This insulating body holds 72 contacts on a backplane and guides a receptacle onto them. Measured from the board's face and mid-length, six columns lie 1.8 mm apart along y, with contacts from x = -7.4 to 6.2 at steps of 1.3, 1.2 and 1.2 mm, alternate columns reversed; contacts are 0.2 mm thick (0.26 at a dimple), with 0.56 mm tails inserted from above, barbs up to 0.70 mm wide, shoulders seating at z = 1.6 and tips up to 7.5. The 10.7 mm long receptacle spans x = -8.4 to 8.2 (7.9 at its foot), arrives 0.5 mm off, has 1.2 x 0.6 mm grooves at columns 1, 3 and 5 and an opposite keyway, 1.4 x 1.0 mm, at y = -1.8, and must stop 1 mm above the tips if reversed; headers repeat every 10.8 mm, seating takes 15 N a contact, and 500,000 a year must be V0 at 105 °C.

The receptacle and the neighbours at 10.8 mm leave no room for end walls, so this is a floor and two walls, 10.7 mm long, injection moulded in PPS with 40% glass for V0 and stiffness when hot.

- **Slots** of 0.62 x 0.23 mm pass the tails, yet the barbs bite up to 0.04 mm a side and the dimple is 0.03 mm tight. They must be true to 0.02 mm. Chamfered troughs lead the shoulders to their seat.
- **Pads.** Seating totals 1,080 N. Twenty pads between the columns carry it to the board, at 68 MPa if they took it all; side rails alone would leave a 16.5 mm span.
- **Walls** are bevelled 0.4 mm at the top and, with 0.2 mm of play, catch the 0.5 mm error.
- **Ribs** run in the three grooves. A square-topped rib in the keyway's line stops a reversed receptacle at z = 9.0, 1.5 mm above the tips.

Tall faces have 0.5° of draft, and coring keeps the floor near the walls' thickness.

The model, in CadQuery:

```python
"""Shroud."""

from math import radians, tan

import cadquery as cq

COLUMNS, COLUMN_PITCH = 6, 1.8
PAIRS, PAIR_PITCH = 4, 3.7
SIGNAL_PITCH = 1.3
FIELD_X = -0.6  # off centre, so that the receptacle goes in one way round only
END_GAP = 0.1  # to the next header on the same pitch
WIDTH, LENGTH, HEIGHT = 19.2, COLUMNS * COLUMN_PITCH - END_GAP, 10.6
DRAFT = 0.5  # on the tall faces
FLOOR_UNDER, FLOOR_TOP = 0.5, 2.0
WALL_UNDER = 0.8  # lower edge of the walls, where the mould parts
KEY_WALL, PLAIN_WALL = 1.0, 1.2  # between them goes the maker's own 1.8 pitch receptacle
LEAD_W, LEAD_H = 0.4, 0.8
ROOT_W, ROOT_H, CHANNEL_R = 0.4, 1.8, 0.3
KEY_Y = -COLUMN_PITCH  # notch and groove, behind the second column
NOTCH_W, NOTCH_DEPTH, NOTCH_FLANK, NOTCH_R = 2.2, 1.2, 30, 0.6
CORNER_CUT, KEY_BEVEL = 1.0, 0.3
GROOVE_W, GROOVE_DEPTH = 0.4, 0.3
RIB_W, RIB_R = 1.0, 0.25
RIB_STEPS = [(0.3, 9.1), (0.6, 7.9)]  # out from the wall, top
STOP_OUT, STOP_W, STOP_TOP = 0.8, 0.8, 9.0  # square-topped rib: stops a reversed receptacle 1.5 over the grounds
RAIL_X, RAIL_W = 8.5, 0.5  # stand-offs
FOOT_W = 0.8
CORING_W, CORING_L = 0.8, 14.0  # evens out the floor from below
PAD_L = 1.0  # stand-off pads across the coring, between the tails: they pass the seating force to the board
SLOT_W, SLOT_T = 0.62, 0.23  # the tail passes, barbs and dimple bite; the mould must hold both within 0.02
LEDGE, TROUGH_PLAY = 1.6, 0.1  # a trough along each column guides the shoulders and seats them on its bottom
TROUGH_LEAD = 0.15  # chamfer at its mouth
STRIP = 0.2
GROUND_W = 0.7
SHOULDER = 0.2
LEAN = tan(radians(DRAFT)) * (HEIGHT - FLOOR_TOP)
KEY_FACE, PLAIN_FACE = KEY_WALL - WIDTH / 2, WIDTH / 2 - PLAIN_WALL
SLOT_Y = (STRIP - SLOT_T) / 2  # a slot's back wall sets its contact on pitch
COLUMN_Y = [(c - (COLUMNS - 1) / 2) * COLUMN_PITCH for c in range(COLUMNS)]
GROUND_PITCH = (PAIR_PITCH - SIGNAL_PITCH) / 2
COLUMN_SPAN = PAIRS * PAIR_PITCH - GROUND_PITCH


def places(*offsets):
    """x, y of the contacts at these offsets in every signal-signal-ground group, column by column."""
    return [(FIELD_X + (-1) ** c * (p * PAIR_PITCH + offset - COLUMN_SPAN / 2), y)
            for c, y in enumerate(COLUMN_Y) for p in range(PAIRS) for offset in offsets]


SIGNALS = places(0, SIGNAL_PITCH)
GROUNDS = places(SIGNAL_PITCH + GROUND_PITCH)
SLOTS = [(x, y + SLOT_Y) for x, y in SIGNALS + GROUNDS]


def symmetric(edge):
    """The corners of an outline, from those of its right half."""
    return edge + [(-x, *rest) for x, *rest in reversed(edge)]


def notch(x, bevel=0):
    """Section at x of the round-bottomed V in the key wall."""
    top, depth = NOTCH_W / 2 + bevel, NOTCH_DEPTH + bevel
    bottom = top - depth * tan(radians(NOTCH_FLANK))
    outline = symmetric([(top, 0), (bottom, -depth)])
    wire = cq.Wire.makePolygon([cq.Vector(x, KEY_Y + y, HEIGHT + z) for y, z in outline], close=True)
    return wire.fillet2D(NOTCH_R, [v for v in wire.Vertices() if v.Z < HEIGHT - depth / 2])


def corner(x, bevel=0):
    """Section at x of the corner that is cut off the key wall's front."""
    size = CORNER_CUT + bevel
    outline = [(0, 0), (0, -size), (size, 0)]
    return cq.Wire.makePolygon([cq.Vector(x, y - LENGTH / 2, HEIGHT + z) for y, z in outline], close=True)


# Block, and the channel that leaves the floor and two walls with lead-ins
shroud = (
    cq.Workplane("XY", origin=(0, 0, WALL_UNDER))
    .rect(WIDTH, LENGTH)
    .extrude(HEIGHT - WALL_UNDER, taper=DRAFT)
)
channel = (
    cq.Workplane("XZ")
    .polyline([(KEY_FACE, FLOOR_TOP), (PLAIN_FACE - ROOT_W, FLOOR_TOP), (PLAIN_FACE, FLOOR_TOP + ROOT_H),
               (PLAIN_FACE + LEAN, HEIGHT - LEAD_H), (PLAIN_FACE + LEAN + LEAD_W, HEIGHT),
               (KEY_FACE - LEAN - LEAD_W, HEIGHT), (KEY_FACE - LEAN, HEIGHT - LEAD_H)])
    .close()
    .extrude(LENGTH, both=True)
    .edges("|Y and (not >Z)")
    .fillet(CHANNEL_R)
)
shroud = shroud.cut(channel)

# Underside: floor cored between the columns, two stand-off rails, a foot for each column, a pad beside each pair
floor = (
    cq.Workplane("XY", origin=(0, 0, WALL_UNDER))
    .rect(2 * RAIL_X, LENGTH)
    .center(FIELD_X, 0)
    .rarray(1, COLUMN_PITCH, 1, COLUMNS - 1)
    .slot2D(CORING_L, CORING_W)
    .extrude(FLOOR_UNDER - WALL_UNDER)
)
feet = (
    cq.Workplane("XY")
    .pushPoints([(RAIL_X, y) for y in COLUMN_Y])
    .box(WIDTH / 2 - RAIL_X, FOOT_W, WALL_UNDER, centered=False)
)
rails = (
    cq.Workplane("XY", origin=(RAIL_X, 0, 0))
    .box(RAIL_W, LENGTH, WALL_UNDER, centered=(True, True, False))
    .union(feet)
)
rails = rails.union(rails.mirror("YZ"))  # the key wall's feet
pads = (
    cq.Workplane("XY", origin=(FIELD_X, 0, 0))
    .rarray(PAIR_PITCH, COLUMN_PITCH, PAIRS, COLUMNS - 1)
    .box(PAD_L, CORING_W, WALL_UNDER, centered=(True, True, False))
)
shroud = shroud.union(floor).union(rails).union(pads)

# Key wall: notch and cut corner, bevelled inside, and a stepped guide rib at every second column
for cut in (notch, corner):
    sections = [cut(-WIDTH / 2), cut(KEY_FACE - LEAD_W), cut(KEY_FACE, KEY_BEVEL)]
    shroud = shroud.cut(cq.Workplane(obj=cq.Solid.makeLoft(sections, True)))
for out, top in RIB_STEPS:
    ribs = (
        cq.Workplane("XY", origin=(KEY_FACE + (out - KEY_WALL / 2) / 2, 0, FLOOR_TOP))
        .pushPoints([(0, y) for y in COLUMN_Y[::2]])
        .rect(out + KEY_WALL / 2, RIB_W)
        .extrude(top - FLOOR_TOP, taper=DRAFT)
        .edges(">Z")
        .fillet(RIB_R)
    )
    shroud = shroud.union(ribs)

# Plain wall: opposite the notch, the stop rib inside and an upright groove outside
stop = (
    cq.Workplane("XY", origin=(PLAIN_FACE + (PLAIN_WALL / 2 - STOP_OUT) / 2, KEY_Y, FLOOR_TOP))
    .rect(STOP_OUT + PLAIN_WALL / 2, STOP_W)
    .extrude(STOP_TOP - FLOOR_TOP, taper=DRAFT)
)
flare = 2 * HEIGHT * tan(radians(DRAFT))  # the groove widens both ways from the parting line
groove = (
    cq.Workplane("XY", origin=(WIDTH / 2, KEY_Y, WALL_UNDER - HEIGHT))
    .rect(2 * GROOVE_DEPTH + flare, GROOVE_W + flare)
    .workplane(offset=HEIGHT)
    .rect(2 * GROOVE_DEPTH, GROOVE_W)
    .workplane(offset=HEIGHT)
    .rect(2 * GROOVE_DEPTH + flare, GROOVE_W + flare)
    .loft(ruled=True)
)
shroud = shroud.union(stop).cut(groove)

# A trough for each column, and a through slot for each contact
half = [(SLOT_T / 2, LEDGE), (SLOT_T / 2, FLOOR_TOP - TROUGH_LEAD), (SLOT_T / 2 + TROUGH_LEAD, FLOOR_TOP)]
trough = (
    cq.Workplane("YZ", origin=(FIELD_X, SLOT_Y, 0))
    .polyline(symmetric(half))
    .close()
    .extrude((COLUMN_SPAN + GROUND_W + TROUGH_PLAY) / 2 + SHOULDER, both=True)
)
for y in COLUMN_Y:
    shroud = shroud.cut(trough.translate((0, y, 0)))
slots = cq.Workplane("XY").pushPoints(SLOTS).rect(SLOT_W, SLOT_T).extrude(LEDGE)
shroud = shroud.cut(slots)

result = shroud
```
